This part joins the rotating pieces of a drone motor and seats its propeller. Measured up from the motor's foot, a shaft 6.02 mm across has a 7.6 mm collar ending at 14.7 mm, and the propeller's 13.2 mm plastic hub sits at 18, pulled down by a nut on the shaft. A steel ring, 33.5 mm outside and 30.7 inside, ends at 14. Fourteen magnets, 5.4 mm wide, are glued inside it, evenly spaced, with their tops at 12.7. The fixed stator inside them is 28 mm across and ends at 12.7; its coils reach up to 13.9 and need cooling air. It passes 0.29 N m at 21,400 rpm, and must allow the rotor to be balanced. Yearly need: 2,000.

Everything here spins about one axis, so I turn the cap from 7075-T6 aluminium and mill the rest. The shaft presses into a 6 mm bore. The nut squeezes the 3.3 mm thick hub between collar and propeller, so thrust doesn't depend on the press.

A spigot of 30.66 mm centres the steel ring with room for glue. Below it stand 14 teeth, 1.5 mm high, with gaps 0.06 mm wider than a magnet, which space the magnets without a jig.

Five spokes, 2.4 mm wide, leave open windows for the air. Each passes 0.29 / 0.0132 / 5 = 4.4 N at the rim. At its thin end, 1.3 mm high, that bends it with about 11 MPa. The underside clears the coils by 0.8 mm. The spigot and its teeth, 28.8 mm inside, clear the stator by 0.4 mm all round.

Ten shallow grooves on the seat bite into the plastic hub. Five arc-shaped pockets in the rim, 0.4 mm deep, hold balancing putty.

The model, in build123d:

```python
"""Bell cap."""

from build123d import *

BEARING = (6, 12, 4)  # MR126ZZ
POLES = 14
BELL_D = 33.5
RING_BORE = 30.7  # a wall of 1.4 carries the magnets' flux below the steel's knee
RING_Z = (6, 14)
SPIGOT_H = 1.3
SPIGOT_BORE = 28.8
MAGNET_W, MAGNET_PLAY = 5.4, 0.06
COMB_H = 1.5  # the spigot's teeth, which space the magnets
CAP_UNDER = 14.7
RIM_TOP = 16
RIM_CHAMFER = 1
PROP_SEAT = 18
CAP_HUB = 13
SPOKES, SPOKE_W = 5, 2.4
WINDOW_R = (6.9, 13.2)
WINDOW_CORNER = 1.2
RIM_GROOVE = (14.5, 30, 1.2, 0.4)  # radius, angle, width, depth
SERRATION = (4.9, 2.4, 1.2, 0.3)  # radius, length, width and depth of the grooves that bite into the propeller's hub
GLUE = 0.04  # bond line on the diameter
UP = (Align.CENTER, Align.CENTER, Align.MIN)


def section(points):
    """Half a section (radius, z), to be revolved about z."""
    with BuildSketch(Plane.XZ) as face:
        Polygon(*points, align=None)
    return face.sketch


def bell_windows():
    with BuildSketch() as windows:
        Circle(WINDOW_R[1])
        Circle(WINDOW_R[0], mode=Mode.SUBTRACT)
        with PolarLocations(BELL_D / 4, SPOKES):
            Rectangle(BELL_D / 2, SPOKE_W, mode=Mode.SUBTRACT)
        fillet([v for v in windows.vertices() if abs(v.Y) > 0.01], WINDOW_CORNER)
    return windows.sketch


bore, spigot, low = BEARING[0] / 2, (RING_BORE - GLUE) / 2, RING_Z[1] - SPIGOT_H - COMB_H
radius, angle, width, depth = RIM_GROOVE
with BuildPart() as cap:
    revolve(section([(bore, CAP_UNDER + 0.3), (bore + 0.3, CAP_UNDER), (SPIGOT_BORE / 2, CAP_UNDER), (SPIGOT_BORE / 2, low), (spigot - 0.3, low), (spigot, low + 0.3),
                     (spigot, RING_Z[1]), (BELL_D / 2, RING_Z[1]), (BELL_D / 2, RIM_TOP - RIM_CHAMFER), (BELL_D / 2 - RIM_CHAMFER, RIM_TOP),
                     (WINDOW_R[1], RIM_TOP), (CAP_HUB / 2, PROP_SEAT), (bore, PROP_SEAT)]), Axis.Z)
    extrude(bell_windows(), PROP_SEAT, mode=Mode.SUBTRACT)
    with Locations((0, 0, low)), PolarLocations(SPIGOT_BORE / 2, POLES):
        Box(4, MAGNET_W + MAGNET_PLAY, COMB_H, align=UP, mode=Mode.SUBTRACT)  # a gap for each magnet
    with BuildSketch(Plane.XY.offset(RIM_TOP)):
        with PolarLocations(0, SPOKES):
            SlotArc(Edge.make_circle(radius, start_angle=-angle / 2, end_angle=angle / 2), width)  # pockets for balancing putty
    extrude(amount=-depth, mode=Mode.SUBTRACT)
    with BuildSketch(Plane.XY.offset(PROP_SEAT)):
        with PolarLocations(SERRATION[0], 2 * SPOKES):
            SlotOverall(*SERRATION[1:3])
    extrude(amount=-SERRATION[3], mode=Mode.SUBTRACT)

result = cap.part
```
